Needed: the rear end of a servo motor's housing, which carries the fixed bearing, a holding brake and the start of the feedback room. Zero is the housing's rear face, positive to the tail; angles run from the left, seen from the shaft end, over the top.

- Housing: Ø100 bore, sealed. Four M5 bolts, 51 sideways and 33 up or down, reach 12 past zero and pull up to 5.1 kN each when hot.
- Bearing 17 x 40 x 12, from 6 to 18.
- Brake: Ø56, rear face at 6, four M4 threads on Ø48 at 0°, 90°, 180° and 270°. It must press on the bearing's outer ring.
- Sensor carrier: Ø74 pilot 2 long, seat at 29, M3 clamp screws at radius 43.3 at 15°, 135° and 255°.
- Next housing: Ø108 spigot 4.7 long, joint at 34, four M4 on Ø94 at the brake's angles.
- Receptacle: 26 square, M2.5 on 19.8, barrel Ø15, at 20 and 62°.

Loads: 160 N radial, 330 N axial, 3 Nm from the brake. IP65; 4,000 a year.

So many bosses on one wall call for a die casting. I choose A380, turned from both sides so that bearing, brake and spigots run true.

A 4 mm web carries the bearing's hub and parts the brake from the sensors. The bearing rests on a shoulder at 18. The brake's pilot bore ends at 6.2, while the brake's face lies at 6.0, so its screws clamp the bearing ring before anything else touches. Four bosses, tied to the wall by ribs, take those screws.

The flange is 6 thick, with 2 mm bosses at the tie bolts. That gives 8 mm of M5 thread. Its roots fill about three quarters of the cylinder π x 5 x 8 = 126 mm², and 5,100 N over those 94 mm² is 54 MPa, still mild for an alloy that shears at about 190 MPa.

At the tail the Ø108 bore is 5 deep for a spigot of 4.7, so the joint closes on its outer shoulder. Posts and lugs rise to 29 for the carrier and the next housing. The receptacle sits on a milled pad outside the barrel.

The part in CadQuery (millimetres):

```python
"""Rear shield."""

import cadquery as cq
from math import atan2, cos, degrees, radians, sin, sqrt, tan

FRAME = 115
FLANGE_T = 10
HOUSING_L = 164
REAR_L = 34
REAR_X = FLANGE_T + HOUSING_L
REAR_D = 113
FEEDBACK_D = 112
STOCK = 0.5  # on cast faces that are machined
DRAFT, LONG_DRAFT, CORE_DRAFT = 1.5, 1, 3  # degrees, on short faces, on long faces and in narrow pockets
ROOT_R = 0.6
LEAD_IN, LEAD_IN_L = 0.3, 0.8  # 20 degree lead-in of bores and spigots
SEAL_LEAD_IN = (0.5, 1.4)  # of the bores that an O-ring enters
SPIGOT_PLAY = 0.08  # off the spigot's diameter
GROOVE_W = 2
GROOVE_DEPTH = 1.15
PITCH = {2.5: 0.45, 3: 0.5, 4: 0.7, 5: 0.8, 6: 1}  # ISO 261 coarse threads
CLEARANCE = {2.5: 2.9, 3: 3.4, 4: 4.5, 5: 5.5}  # ISO 273 medium
DRILL_POINT, THROUGH = 140, 120  # the drills' point angle, and a length that passes through any casting
QUARTERS = (0, 90, 180, 270)
TIE_Y = 51
TIE_Z = 33
TIE_HOLES = [(a * TIE_Y, b * TIE_Z) for a in (1, -1) for b in (1, -1)]
SPIGOT_L = 6
CORE_GROOVE_D = 108
REAR_BEARING, REAR_BEARING_X = (17, 40, 12), 180  # 6203, fixed
NOTCH, NOTCH_R, LUG_R = 38, 8, 1.5
BORE_D = 100
REAR_FLANGE_T, TIE_BOSS_H = 6, 2
CROWN_W, CROWN_H = 72, 1.2  # the raised band on top
RIDGE_ANGLE, RIDGE_W, RIDGE_R = 19, 13, 58.5  # on the left, seen from the shaft end
SIGNAL_ANGLE, SIGNAL_Z, SIGNAL_PAD_R = 62, 20, 61  # the receptacle, at the upper left
JOINT_D = 108
JOINT_DEPTH = 5
WEB_Z, WEB_T, REAR_HUB_L, BRAKE_RIM_Z = 5, 4, 21, 2.5
CLAMP_GAP = 0.2  # under what clamps a bearing or a flange, so that it bears there first
FEEDBACK_PCD = 94
LUG_FROM_R = 42.4
POST_ANGLES, POST_R = (15, 135, 255), 43.3
SIGNAL = dict(flange=26, holes=19.8, screw=2.5, thick=2.5, shell=23, pitch=1, length=17, barrel=15, back=6)  # M23 x 1 box mount
SIGNAL_HOLE_D = 16
BRAKE_D = 56
BRAKE_PCD = 48
CARRIER_PILOT_D = 74
CARRIER_PILOT_L = 2


def outline(corners):
    """A closed sketch through (x, y) or (x, y, corner radius)."""
    points = [c[:2] for c in corners]
    sketch = cq.Sketch().polygon([*points, points[0]])
    for radius in sorted({c[2] for c in corners if len(c) > 2}):
        spots = [cq.Vector(*c[:2]) for c in corners if c[2:] == (radius,)]
        sketch = (
            sketch.reset()
            .vertices()
            .filter(lambda v: any((v.Center() - s).Length < 1e-6 for s in spots))
            .fillet(radius)
        )
    return sketch.reset()


def section(corners):
    """A half section, to revolve about Z."""
    return cq.Workplane("XZ").placeSketch(outline(corners))


def beyond(path, side):
    """The section of all that a turning tool takes off on one side (+1 or -1 along Z) of its path."""
    return section([*path, (path[-1][0], side * 100), (path[0][0], side * 100)])


def ring(inside, outside, z0, z1):
    """The section of a plain ring, by its diameters."""
    return section([(inside / 2, z0), (outside / 2, z0), (outside / 2, z1), (inside / 2, z1)])


def seal_groove(d, z):
    """The section of an O-ring groove in a spigot of diameter d."""
    return ring(d - 2 * GROOVE_DEPTH, d + 1, z - GROOVE_W / 2, z + GROOVE_W / 2)


def spigot(d, tip, root):
    """The turned path over a spigot, from its end face to its root."""
    r, way = (d - SPIGOT_PLAY) / 2, 1 if root > tip else -1
    return [(r - LEAD_IN, tip), (r, tip + way * LEAD_IN_L), (r, root)]


def socket(d, mouth, floor, lead_in=(LEAD_IN, LEAD_IN_L)):
    """The turned path into a bore, from its mouth to its floor."""
    way = 1 if floor > mouth else -1
    return [(d / 2 + lead_in[0], mouth), (d / 2, mouth + way * lead_in[1]), (d / 2, floor)]


def pads(angles, r0, r1, width, corner, z0, z1, draft):
    """Ribs, bosses or pockets at these angles: a rounded rectangle from r0 to r1 at z0, which narrows by the draft toward z1."""
    shrink = 2 * abs(z1 - z0) * tan(radians(draft))
    ends = [
        cq.Sketch()
        .rect(r1 - r0 - less, width - less)
        .vertices()
        .fillet(corner - less / 2)
        .reset()
        .moved(cq.Location(((r0 + r1) / 2, 0, z)))
        for z, less in ((z0, 0), (z1, shrink))
    ]
    pad = cq.Workplane().placeSketch(*ends).loft(ruled=True)
    return cq.Workplane(obj=cq.Compound.makeCompound(
        [pad.rotate((0, 0, 0), (0, 0, 1), a).val() for a in angles]))


def polar(r, angle):
    return r * cos(radians(angle)), r * sin(radians(angle))


def turned(corners, angle):
    """The corners of an outline, turned about the origin."""
    c, s = cos(radians(angle)), sin(radians(angle))
    return [(x * c - y * s, x * s + y * c, *rest) for x, y, *rest in corners]


def square(span):
    return [(a * span / 2, b * span / 2) for a in (1, -1) for b in (1, -1)]


def radial(angle, r, z):
    """A plane on a round piece whose Z points outward."""
    return cq.Plane(origin=(*polar(r, angle), z), xDir=(0, 0, -1), normal=(*polar(1, angle), 0))


def drill_depth(d, thread):
    """Full-diameter depth of the core hole under a blind thread."""
    return thread + 2 * PITCH[d]


def blind_hole(d, depth, point=DRILL_POINT):
    """A drilled hole with its point, from z = 0 downward."""
    return section([(0, 0), (d / 2, 0), (d / 2, -depth), (0, -depth - d / 2 / tan(radians(point / 2)))]).revolve()


def tapped_hole(d, thread):
    """A blind tapped hole, from z = 0 downward."""
    return blind_hole(d - PITCH[d], drill_depth(d, thread)).union(cq.Workplane().circle(d / 2).extrude(-thread))


def holes_at(plane, points, hole):
    """Copies of a hole at these points of a plane."""
    return cq.Workplane(plane).pushPoints(points).eachpoint(lambda loc: hole.val().moved(loc), True)


M3_DEEP, M4_DEEP, SIGNAL_THREAD = 7, 9.5, 5.8  # blind threads


def cast_spigot(d, root, tip):
    """The outside of a spigot as cast, from its root to its tip."""
    return [(d / 2 + STOCK + 0.1, root), (d / 2 + STOCK - 0.1, tip)]


def core_groove(face, depth):
    """The section of the groove that thins a flange round its spigot, under the housing."""
    a, b, lean = cast_spigot(BORE_D, 0, 0)[0][0], CORE_GROOVE_D / 2, abs(depth) * tan(radians(CORE_DRAFT))
    return section([(a, face), (b, face), (b - lean, face + depth, 1), (a + lean, face + depth, 1)])


def frame_corners(inset=0):
    """The cross-shaped outline of the rear shield's flange, drawn in by the inset."""
    half, notch, lug_r = FRAME / 2 - inset, NOTCH - inset, LUG_R - inset
    quarter = [(half, notch, lug_r), (notch, notch, NOTCH_R + inset), (notch, half, lug_r)]
    return [corner for k in range(4) for corner in turned(quarter, 90 * k)]


REAR_SEAT_Z = REAR_BEARING_X - REAR_X
REAR_SHOULDER = REAR_SEAT_Z + REAR_BEARING[2]
POST_TOP = REAR_L - JOINT_DEPTH
REAR_SPIGOT = [(45, -SPIGOT_L), *spigot(BORE_D, -SPIGOT_L, 0), (70, 0)]
BRAKE_FLOOR = REAR_SEAT_Z + CLAMP_GAP  # the brake's body is the bearing's cap
REAR_SEAT = [*socket(BRAKE_D + 0.05, BRAKE_RIM_Z, BRAKE_FLOOR), *socket(REAR_BEARING[1], BRAKE_FLOOR, REAR_SHOULDER), (16, REAR_SHOULDER)]
REAR_LIP = [(64, REAR_L), *socket(JOINT_D, REAR_L, POST_TOP, SEAL_LEAD_IN), *socket(CARRIER_PILOT_D, POST_TOP, POST_TOP - CARRIER_PILOT_L - 0.5),
            (35, POST_TOP - CARRIER_PILOT_L - 0.5)]
REAR_HUB = [(29.5, REAR_HUB_L), (16, REAR_HUB_L)]
SIGNAL_FLAT_FROM = SIGNAL_Z - SIGNAL["flange"] / 2 - 0.5


def rear_shield_casting():
    end, web = REAR_L + STOCK, WEB_Z + WEB_T
    wall_inside, wall_outside = JOINT_D / 2 - 0.4, FEEDBACK_D / 2 - 0.2  # where pads and bosses end in the barrel
    crown = (
        section([(54, 1), (REAR_D / 2 + CROWN_H, 1), (FEEDBACK_D / 2 + CROWN_H - 0.1, end), (54, end)])
        .revolve()
        .intersect(pads([90], 30, 70, CROWN_W, 2, 0, end + 1, LONG_DRAFT))
    )
    bosses = (
        pads(QUARTERS, 19.8, 28.8, 8.4, 4, web - 0.5, REAR_HUB_L + STOCK, DRAFT)  # for the brake's screws
        .union(pads(QUARTERS, 26, 45, 3.2, 1, web - 0.5, web + 6, CORE_DRAFT))  # ribs
        .union(pads(QUARTERS, LUG_FROM_R, wall_outside, 8.8, 2, web - 0.5, POST_TOP + STOCK, LONG_DRAFT))  # for the feedback housing
        .union(pads(POST_ANGLES, 35.8, wall_outside, 7.5, 2, web - 0.5, POST_TOP + STOCK, DRAFT))  # posts for the sensor carrier
    )
    barrel = section([
        (19.5, WEB_Z), (27.3, WEB_Z, 0.8), (27.5, BRAKE_RIM_Z), (31, BRAKE_RIM_Z, 0.8), (31.2, WEB_Z, 1),
        (45.8, WEB_Z, 1.5), (46.4, -SPIGOT_L - STOCK), *reversed(cast_spigot(BORE_D, -STOCK, -SPIGOT_L - STOCK)), (BORE_D / 2, 3),
        (REAR_D / 2, 3), (FEEDBACK_D / 2, end), (53.5, end), (52.7, web, 1.5), (24.5, web, 2), (24, REAR_HUB_L + STOCK),
        (17.2, REAR_HUB_L + STOCK), (17, REAR_SHOULDER - STOCK), (19, REAR_SHOULDER - STOCK, 0.8)]).revolve()

    def is_root(edge):
        """Whether the bosses meet the barrel along this edge, below the hub's end face or at the wall."""
        middle = edge.positionAt(0.5)
        if middle.z >= REAR_HUB_L and middle.Length <= 50:
            return False
        spot = cq.Vertex.makeVertex(*middle.toTuple())
        return all(spot.distance(body.val()) < 1e-3 for body in (barrel, bosses))

    casting = barrel.union(bosses).edges().filter(is_root).fillet(ROOT_R)

    flange_h = REAR_FLANGE_T + STOCK
    flange = (
        cq.Workplane()
        .placeSketch(
            outline(frame_corners()).moved(cq.Location((0, 0, -STOCK))),
            outline(frame_corners(flange_h * tan(radians(DRAFT)))).moved(cq.Location((0, 0, REAR_FLANGE_T))),
        )
        .loft(ruled=True)
        .cut(cq.Workplane().circle(48).extrude(2 * flange_h, both=True))
    )
    tie_r = sqrt(TIE_Y ** 2 + TIE_Z ** 2)
    tie_angles = [degrees(atan2(z, y)) for y, z in TIE_HOLES]
    return (
        casting.union(flange)
        .union(crown)
        .union(pads([RIDGE_ANGLE], wall_inside, RIDGE_R, RIDGE_W, 2, 3, end, LONG_DRAFT))
        .union(pads([SIGNAL_ANGLE], wall_inside, SIGNAL_PAD_R + 0.8, SIGNAL["flange"] + 2, 1.5, -STOCK, end, LONG_DRAFT))
        .union(pads(tie_angles, wall_inside, tie_r + 4.3, 8.6, 4, REAR_FLANGE_T, REAR_FLANGE_T + TIE_BOSS_H, 5))
        .cut(core_groove(-STOCK, REAR_FLANGE_T + 0.8).revolve())
    )


shield = rear_shield_casting()
for path, side in ((REAR_SPIGOT, -1), (REAR_SEAT, -1), (REAR_LIP, 1), (REAR_HUB, 1)):
    shield = shield.cut(beyond(path, side).revolve())

post_plane = cq.Plane(origin=(0, 0, POST_TOP), xDir=(1, 0, 0), normal=(0, 0, 1))
signal_plane = radial(SIGNAL_ANGLE, SIGNAL_PAD_R, SIGNAL_Z)
shield = (
    shield.cut(seal_groove(BORE_D, -SPIGOT_L / 2).revolve())
    .cut(cq.Workplane().pushPoints(TIE_HOLES).circle(5 / 2).extrude(THROUGH / 2, both=True))
    .cut(cq.Workplane().polarArray(BRAKE_PCD / 2, 0, 360, 4).circle(CLEARANCE[4] / 2).extrude(THROUGH / 2, both=True))
    .cut(holes_at(post_plane, [polar(FEEDBACK_PCD / 2, a) for a in QUARTERS], tapped_hole(4, M4_DEEP)))
    .cut(holes_at(post_plane, [polar(POST_R, a) for a in POST_ANGLES], tapped_hole(3, M3_DEEP)))
    .cut(
        cq.Workplane(radial(SIGNAL_ANGLE, SIGNAL_PAD_R, SIGNAL_FLAT_FROM))
        .center(-20, 0)
        .box(40, 40, 5, centered=(True, True, False))
    )
    .cut(holes_at(signal_plane, [(0, 0)], blind_hole(SIGNAL_HOLE_D, 10)))
    .cut(holes_at(signal_plane, square(SIGNAL["holes"]), tapped_hole(SIGNAL["screw"], SIGNAL_THREAD)))
)

result = shield
```
